On each side of a pool crawler a plate has to tie the running gear to the chassis, whose side face is at x 158. The datum is the floor under the crawler's centre, x outward, y along the travel, z up. Roller bushes, 25 mm in diameter and 14.5 mm long, sit at y ±142.5, z 45. A motor nose of 24.5 mm comes through at y 0, z 72. Two belt idlers turn about adjustable eccentrics at y ±29, z 52; the belt's middle is at x 169.8 and loads each with 92 N all the time and with up to 183 N at the motor's limit. The carrying handle turns on a 16 mm pin at y 0, z 186 and pulls up with 100 N. Outer covers fasten at x 189.5, at (y, z) = (±84, 59) and (±116, 96), and at x 186, at (±82, 173). All of it is under chlorinated water but shaded by the covers. We make 20,000 a year.

Everything here hangs from one surface, so a single moulding keeps the shafts, idlers and pivot in line. I use ABS, 2.5 mm thick, and get stiffness from depth: two ribs 9 mm high run across the plate, and the bush seats reach inward as sleeves and the handle socket as a closed cup.

The idler load bends its post 9.3 mm above the plate, with 0.86 N m all the time and 1.7 N m at worst. The post is 10 mm thick at its root with a screw hole inside, so it sees about 9 MPa, and 18 MPa at worst, even if it carries everything alone. A serrated ring round it holds the eccentric's foot and shares the load. A sharp corner between post and plate would raise the stress there about threefold, to some 26 MPa all the time and 52 MPa at worst, and that is too much for ABS. So the post's root has a radius of 1 mm, which keeps the peaks to about 16 and 32 MPa. The eccentric's foot stands only 0.2 mm off the plate and would ride on that radius, so I ask the eccentric's designer for a 1 mm chamfer at the foot of its bore.

Six screws and two 6 mm pegs join the plate to the chassis. Two of the screws sit at y ±20, z 27, right under the idlers, where the belt would otherwise bow the plate. The hole for the motor nose is 24.7 mm, close enough to support it. Tall bosses carry the covers, with gussets on the lower ones. Arcs inside the lower cover's round ends take knocks.

CAD program (FreeCAD, mm):

```python
"""Side plate."""

import math
import FreeCAD as App
import Part
from FreeCAD import Vector

WALL = 2.5
PIN_DRAFT = 0.6  # ribs, bosses and bores
RIB_COVE = 0.8
PILOT = {2.9: 2.3, 3.5: 2.7, 4.2: 3.3}  # cored holes for thread-forming screws
CLEAR = {2.9: 3.4, 3.5: 4.0, 4.0: 4.5, 4.2: 4.7}
ROLLER_Y, ROLLER_Z = 142.5, 45
BUSH_D, BUSH_L, BUSH_LUG = 25, 14.5, 4
DRIVE_Z = 72
IDLER_BORE = 22
IDLER_POST = (29, 52)
IDLER_POST_D = 10
IDLER_POST_COVE = 1  # the belt always bends the posts, too hard for a sharp root; the eccentric's bore needs a 1 mm chamfer to clear it
IDLER_SEAT = 174.2
THROW = 2.5
SERRATIONS = 24
SERRATION_H = 3
DECK_Z = 94.5
PLATE_X = 158
PLATE_FACE = PLATE_X + WALL
PLATE_SCREWS = [(s * y, z) for s in (1, -1) for y, z in ((20, 27), (80, 27), (104, 98.5))]  # the inner pair holds the plate down under the idlers
PLATE_PEGS, PEG_D = [(55, 78), (-55, 78)], 6
LOWER_R = 40
NOSE_UP, NOSE_DOWN = 38, 42  # where the round end meets the slope and the bottom
LOWER_SCREWS, LOWER_SEAT = [(s * y, z) for s in (1, -1) for y, z in ((84, 59), (116, 96))], 189.5
UPPER_SCREWS = [(82, 173), (-82, 173)]
UPPER_SEAT = 186
PIVOT_Z = 186
HUB_X = 161
PIVOT_D = 16
SOCKET_X = 152
SPIGOT_D = 21
DRIVE_NOSE_D = 24.5
UP = Vector(0, 0, 1)
# The plate is drawn lying flat, then turned so that its x, y, z run along y, z, x
ALONG_X = App.Placement(Vector(), App.Rotation(Vector(1, 1, 1), 120))


def slope(angle):
    return math.tan(math.radians(angle))


def polar(radius, angle):
    return radius * math.cos(math.radians(angle)), radius * math.sin(math.radians(angle))


def mirrored(half):
    """The corners of a whole outline from those on its right side."""
    return [*half, *((-x, *rest) for x, *rest in reversed(half) if x)]


def line(a, b):
    return Part.LineSegment(a, b).toShape()


def arc(a, b, c):
    return Part.Arc(a, b, c).toShape()


def outline(corners, inset=0.0, height=0.0):
    """A closed outline through corners (x, y, radius), moved inward by inset."""
    points = [Vector(c[0], c[1], 0) for c in corners]
    sense = math.copysign(1, sum(a.cross(b).z for a, b in zip(points, points[1:] + points[:1])))
    bends = []
    for k, point in enumerate(points):
        come = (point - points[k - 1]).normalize()
        go = (points[(k + 1) % len(points)] - point).normalize()
        turn = math.atan2(come.cross(go).z, come.dot(go))
        left = Vector(-(come + go).y, (come + go).x, 0).normalize()
        corner = point + left * (sense * inset / math.cos(turn / 2))
        radius = max(corners[k][2] - inset * sense * math.copysign(1, turn), 0.4) if corners[k][2] else 0
        reach = radius * math.tan(abs(turn) / 2)
        middle = corner + left * math.copysign(radius / math.cos(turn / 2) - radius, turn)
        bends.append((corner - come * reach, middle, corner + go * reach))
    edges = []
    for (start, middle, end), (following, _, _) in zip(bends, bends[1:] + bends[:1]):
        if (end - start).Length > 1e-6:
            edges.append(arc(start, middle, end))
        edges.append(line(end, following))
    return Part.Wire(edges).translated(Vector(0, 0, height))


def oblong(x0, x1, y0, y1, radius=0):
    return [(x1, y0, radius), (x1, y1, radius), (x0, y1, radius), (x0, y0, radius)]


def lofted(wires):
    return Part.makeLoft(list(wires), True, True)


def drafted(corners, start, end, angle):
    """The outline drawn from start to end, narrowing by the angle."""
    return lofted([outline(corners, 0, start), outline(corners, abs(end - start) * slope(angle), end)])


def prism(corners, start, end, inset=0.0):
    return Part.Face(outline(corners, inset, start)).extrude(Vector(0, 0, end - start))


def post(at, d, start, end, angle=PIN_DRAFT):
    """A round boss, pin or hole that is d across at its end and widens toward its start."""
    length = abs(end - start)
    return Part.makeCone(d / 2 + length * slope(angle), d / 2, length, Vector(*at, start), Vector(0, 0, end - start))


def bore(at, d, start, end):
    return Part.makeCylinder(d / 2, end - start, Vector(*at, start))


def footed(at, d, floor, end):
    """A boss with a round root, on a foot that lies 1 deep in the wall."""
    whole = post(at, d, floor, end).fuse(bore(at, d + 4 * RIB_COVE, floor - 1, floor))
    root = [e for e in whole.Edges if isinstance(e.Curve, Part.Circle)
            and abs(e.CenterOfMass.z - floor) < 0.01 and e.Curve.Radius < d / 2 + RIB_COVE]
    return whole.makeFillet(RIB_COVE, root)


def turned(profile):
    """The solid of revolution about z with this (radius, z) profile."""
    points = [Vector(r, 0, z) for r, z in profile]
    return Part.Face(Part.makePolygon(points + points[:1])).revolve(Vector(), UP, 360)


def joined(body, shapes):
    return body.fuse(list(shapes)).removeSplitter()


def cut(body, *shapes):
    return body.cut(list(shapes)).removeSplitter()


def rooted(body, radius, floor, *shapes):
    """Adds walls, ribs or bosses, and rounds the corners at their roots on the floor."""
    body = joined(body, shapes)
    roots = [e for e in body.Edges
             if abs(e.BoundBox.ZMin - floor) < 0.01 and abs(e.BoundBox.ZMax - floor) < 0.01
             and any(all(shape.distToShape(v)[0] < 0.01 for v in e.Vertexes) for shape in shapes)]
    return body.makeFillet(radius, roots)


def lower_outline(radius, top):
    """The lower cover seen from the side: round about each roller, sloping up to its top."""
    centre = Vector(ROLLER_Y, ROLLER_Z, 0)
    high, tip, low = (centre + Vector(*polar(radius, a), 0) for a in (NOSE_UP, 0, NOSE_DOWN - 180))
    shoulder = Vector(high.x - (top - high.y) * slope(NOSE_UP), top, 0)
    left = lambda p: Vector(-p.x, p.y, 0)
    return Part.Wire([
        line(left(low), low),
        arc(low, tip, high),
        line(high, shoulder),
        line(shoulder, left(shoulder)),
        line(left(shoulder), left(high)),
        arc(left(high), left(tip), left(low)),
    ])


def plate_corners():
    """The side plate above the lower cover."""
    return mirrored([(134, 60, 0), (134, 166, 6), (100, 200, 6), (58, 200, 6), (14, 156, 0), (14, PIVOT_Z + 14, 13)])


def bush_lugs(more=0.0):
    return oblong(-BUSH_D / 2 - 2 - more, BUSH_D / 2 + 2 + more, -BUSH_LUG / 2 - more, BUSH_LUG / 2 + more)


ROLLER_SEATS = [(ROLLER_Y, ROLLER_Z), (-ROLLER_Y, ROLLER_Z)]
IDLER_POSTS = [(s * IDLER_POST[0], IDLER_POST[1]) for s in (1, -1)]


def cover_bosses():
    """Where a side cover is screwed on: place, seat, screw."""
    return [(at, LOWER_SEAT, 3.5) for at in LOWER_SCREWS] + [(at, UPPER_SEAT, 2.9) for at in UPPER_SCREWS]


def nose_spigot(s):
    """The arc inside the lower cover's round end, which takes a knock on the bumper."""
    r = LOWER_R - WALL + 0.05
    ring = turned([(r - 2.2, -1), (r, -1), (r - 0.1, 6), (r - 0.9, 7), (r - 2.05, 7)])
    ring = ring.rotated(Vector(), UP, 90 + 90 * s)  # keeps the seam out of the arc
    sector = drafted([(0, 0, 0), *((s * y, z, 0) for y, z in (polar(2 * r, a) for a in (-125, -70, -15, 35)))], -1, 8, 10)
    return ring.common(sector).translated(Vector(s * ROLLER_Y, ROLLER_Z, PLATE_FACE))


def gusset(at, angle):
    blade = lofted(outline(oblong(2.6, reach, -t, t), 0, z) for z, reach, t in ((-1, 12, 1), (22, 3.2, 0.75)))
    return blade.rotated(Vector(), UP, angle).translated(Vector(*at, PLATE_FACE))


def serration():
    r = IDLER_BORE / 2 - THROW - 0.1
    return [(*polar(r - 0.7 * (k % 2), 180 * k / SERRATIONS), 0) for k in range(2 * SERRATIONS)]


def make_side_plate():
    inner, pivot, nose = PLATE_FACE - BUSH_L, (0, PIVOT_Z), (0, DRIVE_Z)
    lower = Part.Face(lower_outline(LOWER_R, 87)).extrude(Vector(0, 0, WALL)).translated(Vector(0, 0, PLATE_X))
    plate = joined(lower, [prism(plate_corners(), PLATE_X, PLATE_FACE)])
    plate = rooted(plate, RIB_COVE, PLATE_FACE, *(drafted(oblong(-130, 130, z - 0.9, z + 0.9), PLATE_FACE - 1, PLATE_FACE + 9, PIN_DRAFT) for z in (92.5, 114)))
    plate = rooted(plate, RIB_COVE, PLATE_X, *(post(at, BUSH_D + 5, PLATE_X + 1, inner) for at in ROLLER_SEATS))
    plate = rooted(plate, RIB_COVE, PLATE_FACE, *(nose_spigot(s) for s in (1, -1)))
    for y, z in ROLLER_SEATS:
        plate = cut(plate, post((y, z), BUSH_D + 0.1, PLATE_FACE + 0.5, inner - 0.5),
                    prism(bush_lugs(0.1), PLATE_X + 0.1, PLATE_FACE + 1).translated(Vector(y, z, 0)))
    plate = joined(plate, [footed(at, 2 * screw, PLATE_FACE, seat) for at, seat, screw in cover_bosses()])
    plate = joined(plate, [gusset((y, z), a) for y, z in LOWER_SCREWS for a in ((270, 90 - math.copysign(90, y)) if z > DECK_Z else (0, 90, 180))])
    for at, seat, screw in cover_bosses():
        plate = cut(plate, post(at, PILOT[screw] - 0.2, seat + 1, seat - 12.5, 0.5), post(at, screw, PLATE_X - 1, seat - 14))
    for y, z in IDLER_POSTS:
        plate = rooted(plate, RIB_COVE, PLATE_FACE, post((y, z), IDLER_BORE + 1, PLATE_FACE - 1, PLATE_FACE + SERRATION_H))
        plate = cut(plate, prism(serration(), PLATE_FACE, PLATE_FACE + SERRATION_H, -0.08).translated(Vector(y, z, 0)))
        plate = rooted(plate, IDLER_POST_COVE, PLATE_FACE, post((y, z), IDLER_POST_D - 0.3, PLATE_FACE - 1, IDLER_SEAT))
        plate = cut(plate, post((y, z), PILOT[4.2] - 0.2, IDLER_SEAT + 1, PLATE_FACE - 0.5, 0.5))
    plate = rooted(plate, RIB_COVE, PLATE_X, post(pivot, SPIGOT_D - 0.1, PLATE_X + 1, SOCKET_X - WALL))
    plate = rooted(plate, RIB_COVE, SOCKET_X - WALL, post(pivot, 8.4, SOCKET_X - 1, SOCKET_X - 16))
    plate = joined(plate, [bore(pivot, SPIGOT_D + 2, PLATE_X + 1, HUB_X)])
    plate = cut(plate, post(pivot, PIVOT_D + 0.35, HUB_X + 0.5, SOCKET_X), post(pivot, PILOT[4.2] - 0.2, SOCKET_X + 1, SOCKET_X - 14.5, 0.5))
    peg = turned([(0, 1), (PEG_D / 2, 1), (PEG_D / 2, -2.2), (PEG_D / 2 - 0.8, -3), (0, -3)])
    plate = joined(plate, [peg.translated(Vector(*at, PLATE_X)) for at in PLATE_PEGS])
    plate = cut(plate, *(post(at, 2.6, PLATE_FACE + 1, PLATE_X - 1.5) for at in PLATE_PEGS),
                *(bore(at, CLEAR[3.5], PLATE_X - 1, PLATE_FACE + 1) for at in PLATE_SCREWS))
    plate = cut(plate, bore(nose, DRIVE_NOSE_D + 0.2, PLATE_X - 1, PLATE_FACE + 1))
    return plate.transformed(ALONG_X.toMatrix())


result = make_side_plate()
Part.show(result)
```
